The cast aluminium frame of a spraying drone is open underneath. Your part closes its rear half, so that box and floor together resist the twist of the arms: up to 103 N m at each rear side arm's seat.

Datum: the drone's centre, y forward, z = 0 at the side beams' lower rim. The rim is level from y = -56 to -108, then ramps down to z = -59 at y = -144. Between x = ±132 it arches up to z = -25, with slopes out to ±160. Walls are 3 mm thick. A battery bay stays open ahead of y = -163, between x = ±138. The beams' outer faces stand at x = ±170; behind them the tail's corners, rounded 12 mm, lie at (±198, -146), (±169, -221) and (±42, -261). Toward the top the tail's walls lean in by 2°, the beams' outer walls by 9°. The tail arm's flange lies against the outside of the rear wall, at y = -260.6, and reaches down past the rim: stay clear of it.

M3 screws come through the walls, 7 mm above the rim, at (±115, -237), (±61, -254) and (±169, -64). A circuit board needs four M3 fixings at x = ±70, y = -179 and -225, 7 mm above the rim. The front floor meets yours at y = -56, with tongues lapping 15 mm beneath.

The box must breathe but stay dry. 20,000 a year.

An open channel twists easily, and a lid joined all along its rim makes it a closed box. So the floor follows the rim everywhere, ramps and arch included, and offers a continuous face for epoxy that also seals.

Pressed sheet could follow the rim, but not grow the tabs and bosses. I die-cast it in A380, like the frame, so that both expand alike. It is 3.2 mm thick, with the die's parting along its underside.

Six tabs stand just inside the walls and lean with them. Each is tapped M3 from outside. The screws run across the walls, so they can't press the floor against the rim: a jig does that while the glue cures. They keep the floor in place and back the glue up later. Castings vary by some tenths of a millimetre, and if the tabs touched the walls without play, at the beams' 9° lean a tab 0.2 mm too far out would hold the floor 1.3 mm off its rim. So the tabs' outer faces are set back from the walls by 0.5 mm. Glue fills that gap, and the screws are tightened fully only once it has set. Four 7 mm bosses, 7 mm high, carry the board clear of the floor.

In plan it is a U: two arms under the side beams, joined across the tail. At the lowest level a 4 mm hole on each side takes a vent membrane. The front edge stops 0.1 mm short of the seam.

The model, in build123d:

```python
"""Tail floor. Here z starts 492 mm below the brief's datum: the side beams' lower rim lies at z = RIM_Z."""

from collections import namedtuple
from functools import cache
from math import cos, radians, tan
from build123d import *

CUT, KEEP = Mode.SUBTRACT, Mode.INTERSECT
UP, DOWN, BOTH = (0, 0, 1), (0, 0, -1), (1, -1)
ALONG_X = Rot(0, 90, 0)
PITCH = {3: 0.5, 4: 0.7, 5: 0.8, 6: 1, 10: 1.5}
Bore = namedtuple("Bore", "place d depth kind", defaults=["drill"])  # kind: drill, tap or ream


def spot(at, out=UP):
    """A place on a face; its z points out of the work."""
    return Plane(at, z_dir=out).location


def slope(angle):
    return tan(radians(angle))


def point(place, x=0, y=0, z=0):
    return (place * Pos(x, y, z)).position


def way(place, x=0, y=0, z=0):
    return point(place, x, y, z) - place.position


def corners(x, y):
    return [(x, y), (-x, y), (-x, -y), (x, -y)]


def mirrored(half):
    """A closed outline from its right half."""
    return [*half, *[(-x, y) for x, y in reversed(half)]]


Arm = namedtuple("Arm", "motor heading length roll spin blades")
SPAN_X, SPAN_Y, SPAN_END = 838, 435, 692
SWEEP, DIHEDRAL = 21, 2
SIDE_ARM, END_ARM = 675, 405  # hinge to motor
DIP = 2.5  # the rear hinges lean, so that these arms fold in under the front ones
TAIL_LEAN = 20  # the tail arm folds down aslant, so that its motor clears the ground
ARM = [
    Arm((0, SPAN_END, 591), 90, END_ARM, -90, 1, 75),
    Arm((-SPAN_X, SPAN_Y, 618), 180 - SWEEP, SIDE_ARM, 0, -1, 130),
    Arm((-SPAN_X, -SPAN_Y, 491), 180 + SWEEP, SIDE_ARM, 180 + DIP, 1, 60),
    Arm((0, -SPAN_END, 519), 270, END_ARM, TAIL_LEAN - 90, -1, 10),
    Arm((SPAN_X, -SPAN_Y, 491), -SWEEP, SIDE_ARM, -DIP, 1, 95),
    Arm((SPAN_X, SPAN_Y, 618), SWEEP, SIDE_ARM, 180, -1, 140),
]
PODS = [Pos(a.motor) * Rot(0, 0, a.heading) * Rot(0, -DIHEDRAL, 0) for a in ARM]
HINGES = [pod * Pos(-a.length, 0, 0) * Rot(a.roll, 0, 0) for pod, a in zip(PODS, ARM)]
SEAT = -28
SEATS = [hinge * Pos(SEAT, 0, 0) * ALONG_X for hinge in HINGES]
WALL = 3
RIM_Z = 492
BEAM_TOP = 542
NOSE_TOP = 628
ARCH_Z = 467
LIMB_Z = 433
BASE_Z = LIMB_Z - 4  # the level of the plan outlines
BEAM_X = 170
BAY_X = 138
BAY_Y = (-163, 99)
ARCH_X, RAMP_Y = (132, 160), (-108, -144)
FLOOR_T = 3.2
FLOOR_SEAM = -56
TAB_H = 13
TAB_GAP = 0.5  # between tab and wall, for the castings' tolerance; glue fills it
BOSS_H = 7
FLOOR_END = -260  # short of the tail arm's flange
FLOOR_VENTS = [spot((s * 174, y, z - FLOOR_T), DOWN) for y, z in ((165, RIM_Z), (-165, LIMB_Z)) for s in BOTH]
POWER_AT = Pos(0, -202, ARCH_Z + BOSS_H)
POWER_HOLES = corners(70, 23)
SPLAY = 9


def outline(points, radius=0):
    """A polygon with rounded corners; a third number in a point is that corner's own radius."""
    flat = [tuple(p[:2]) for p in points]
    area = sum(a[0] * b[1] - a[1] * b[0] for a, b in zip(flat, flat[1:] + flat[:1]))
    with BuildSketch() as sketch:
        Polygon(*(flat if area > 0 else flat[::-1]), align=None)
        for p in points:
            if r := (p[2] if len(p) > 2 else radius):
                fillet(sketch.vertices().sort_by_distance((*p[:2], 0))[0], r)
    return sketch.sketch


def oblong(x0, x1, y0, y1, radius=0):
    return outline([(x0, y0), (x1, y0), (x1, y1), (x0, y1)], radius)


def inset(shape, by):
    with BuildSketch() as sketch:
        add(shape)
        if by:
            offset(amount=-by, kind=Kind.INTERSECTION)
    return sketch.sketch


def pad(sketch, z0, z1, taper=0, edge=0, mode=Mode.ADD, on=Plane.XY):
    """Extrudes from z0 to z1, narrowing by the taper in degrees; edge rounds the far end."""
    with BuildPart() as feature:
        extrude(sketch, abs(z1 - z0))
        if taper:
            draft(feature.faces().sort_by(Axis.Z)[1:-1], Plane.XY, taper)
        if edge:
            fillet(feature.faces().sort_by(Axis.Z)[-1].edges(), edge)
        if z1 < z0:
            mirror(about=Plane.XY, mode=Mode.REPLACE)
    add(on.location * Pos(0, 0, z0) * feature.part, mode=mode)


def twin_pad(sketch, half, taper=0, edge=0, mode=Mode.ADD, on=Plane.XY):
    """Extrudes both ways from a parting plane."""
    with BuildPart() as feature:
        for s in BOTH:
            pad(sketch, 0, s * half, taper, edge, on=on)
    add(feature.part, mode=mode)


@cache
def revolved(*profile):
    """(radius, z) points turned about z."""
    with BuildPart() as feature:
        revolve(Plane.XZ * outline(profile), Axis.Z)
    return feature.part


def post(d, z0, z1, taper=0, at=((0, 0),), mode=Mode.ADD, place=Location()):
    """Round bosses or holes, d across at z0 and narrowing toward z1."""
    one = revolved((0, z0), (d / 2, z0), (d / 2 - abs(z1 - z0) * slope(taper), z1), (0, z1))
    add([place * Pos(x, y, 0) * one for x, y in at], mode=mode)


def box_plan(side, end, *waist):
    """Plan of the nose or tail box: three walls square to its arms, leaning by their dihedral."""
    def foot(seat):
        out = way(seat, z=1)
        out = Vector(out.X, out.Y, 0).normalized()
        return seat.position + out * (seat.position.Z - BASE_Z) * slope(DIHEDRAL), out

    (middle, out), (tip, ahead) = foot(SEATS[side]), foot(SEATS[end])
    along = Vector(-out.Y, out.X, 0) * ahead.Y * 40
    return mirrored([*waist, *[(p.X, p.Y) for p in (middle - along, middle + along)], (42, tip.Y)])


NOSE_PLAN, TAIL_PLAN = box_plan(5, 0, (186, 95)), box_plan(4, 3, (150, -100))


def on_wall(plan, k, share, z):
    """A place on the outside of wall k of a box."""
    a, b = Vector(plan[k]), Vector(plan[k + 1])
    out = Vector(b.Y - a.Y, a.X - b.X, 0).normalized() * (1 if plan is NOSE_PLAN else -1)
    at = a + (b - a) * share - out * (z - BASE_Z) * slope(DIHEDRAL) + Vector(0, 0, z)
    return Plane(at, (-out.Y, out.X, 0), out + Vector(0, 0, slope(DIHEDRAL))).location


def on_beam(s, y, z):
    return Plane((s * (BEAM_X - (z - RIM_Z) * slope(SPLAY)), y, z), (0, s, 0), (s, 0, slope(SPLAY))).location


TAIL_TABS = [*[on_wall(TAIL_PLAN, k, share, ARCH_Z + 7) for k, share in ((2, 0.42), (2, 0.85), (4, 0.15), (4, 0.58))], *[on_beam(s, FLOOR_SEAM - 8, RIM_Z + 7) for s in BOTH]]


@cache
def under_frame(drop=0):
    """All that lies below the frame's rim, or drop below it: level along nose and beams, arched over the tail."""
    slant = drop * 0.55
    with BuildPart() as part:
        twin_pad(outline([(-400, 380), (-400, LIMB_Z - drop), (RAMP_Y[1] + slant, LIMB_Z - drop), (RAMP_Y[0] + slant, RIM_Z - drop), (400, RIM_Z - drop), (400, 380)]), 300, on=Plane.YZ)
        pad(outline(mirrored([(ARCH_X[1] - slant, LIMB_Z - drop), (ARCH_X[0] - slant, ARCH_Z - drop)])), 0, 400, on=Plane.XZ)
    return part.part


def bay_plan(z, wall=0):
    grow = (z - RIM_Z) * slope(DIHEDRAL) + wall
    return oblong(-BAY_X - grow, BAY_X + grow, BAY_Y[0] - grow, BAY_Y[1] + grow, 8 + grow)


@cache
def frame_body(wall=0):
    """The skin, or with a wall the room within it: nose box, tail box and two side beams round the bay."""
    with BuildPart() as part:
        pad(inset(outline(TAIL_PLAN, 12), wall), BASE_Z, BEAM_TOP - wall, DIHEDRAL, 4 - wall)
        for s in BOTH:
            pad(outline([(s * (152 - 1.35 * wall), BEAM_TOP + 12), (s * (212 - 1.35 * wall), BEAM_TOP - 52), (s * 220, BEAM_TOP + 12)]), 60, 300, mode=CUT, on=Plane.XZ)
        x = BEAM_X - wall / cos(radians(SPLAY))
        half = [(x + 50 * slope(SPLAY), RIM_Z - 50, 0), (x - (BEAM_TOP - wall - RIM_Z) * slope(SPLAY), BEAM_TOP - wall, 4.5 - wall)]
        pad(outline([*half, *[(-p[0], *p[1:]) for p in half[::-1]]]), -120, 140, on=Plane.XZ)
        pad(inset(outline(NOSE_PLAN, 12), wall), BASE_Z, NOSE_TOP - wall, DIHEDRAL, 6 - wall)
        pad(bay_plan(NOSE_TOP + 2, wall), NOSE_TOP + 2, BASE_Z - 2, DIHEDRAL, mode=CUT)
    return part.part


def floor_bores(tabs, boards):
    return [*[Bore(tab * Pos(0, 0, -WALL), 3, 7.5, "tap") for tab in tabs], *[Bore(place * Pos(x, y, 0), 3, 5.5, "tap") for place, holes in boards for x, y in holes]]


def floor(y0, y1, tabs, boards):
    """Bonded to the frame's rims with epoxy, it closes and seals the box; tabs stand inside the walls and bosses carry the boards"""
    with BuildPart() as part:
        add(under_frame())
        add(under_frame(FLOOR_T), mode=CUT)
        add(frame_body(), mode=KEEP)
        pad(oblong(-300, 300, y0, y1), BASE_Z, BEAM_TOP, mode=KEEP)
        for tab in tabs:
            side = Plane(tab.position, (way(tab, z=1).X, way(tab, z=1).Y, 0), -way(tab, x=1))
            lean, back = way(tab, z=1).Z / way(tab, y=1).Z, (WALL + TAB_GAP) / way(tab, y=1).Z
            top = -back - (TAB_H - 7) * lean
            twin_pad(outline([(-back + 8 * lean, -8), (top, TAB_H - 7), (top - 4.4, TAB_H - 7), (top - 4.8, -8)]), 7, on=side)
            for s in BOTH:
                pad(outline([(s * 7, -7), (s * 8, -7), (s * 8, 8), (s * 5, 8)]), -10, 0, mode=CUT, on=Plane(tab.position, way(tab, x=1), side.x_dir))
        for place, holes in boards:
            post(7, -BOSS_H, 0, 3, holes, place=place)
        for vent in FLOOR_VENTS:
            post(4, 0, -FLOOR_T, 6, mode=CUT, place=vent)
    return part.part


TAIL_BOARDS = [(POWER_AT, POWER_HOLES)]
TAIL_FLOOR_BORES = floor_bores(TAIL_TABS, TAIL_BOARDS)


@cache
def tail_floor_casting():
    return floor(FLOOR_END, FLOOR_SEAM - 0.1, TAIL_TABS, TAIL_BOARDS)


blank = tail_floor_casting()
bores = TAIL_FLOOR_BORES

holes = []
for place, d, depth, kind in bores:
    core, deep = ((d - PITCH[d]) / 2, depth + 3 * PITCH[d]) if kind == "tap" else (d / 2, depth)
    step = [(d / 2, -depth), (core, -depth)] if kind == "tap" else []
    holes.append(place * revolved((0, 0.5), (d / 2, 0.5), *step, (core, -deep), (0, -deep - core * slope(31))))
with BuildPart() as part:
    add(blank)
    add(holes, mode=CUT)

result = part.part
```
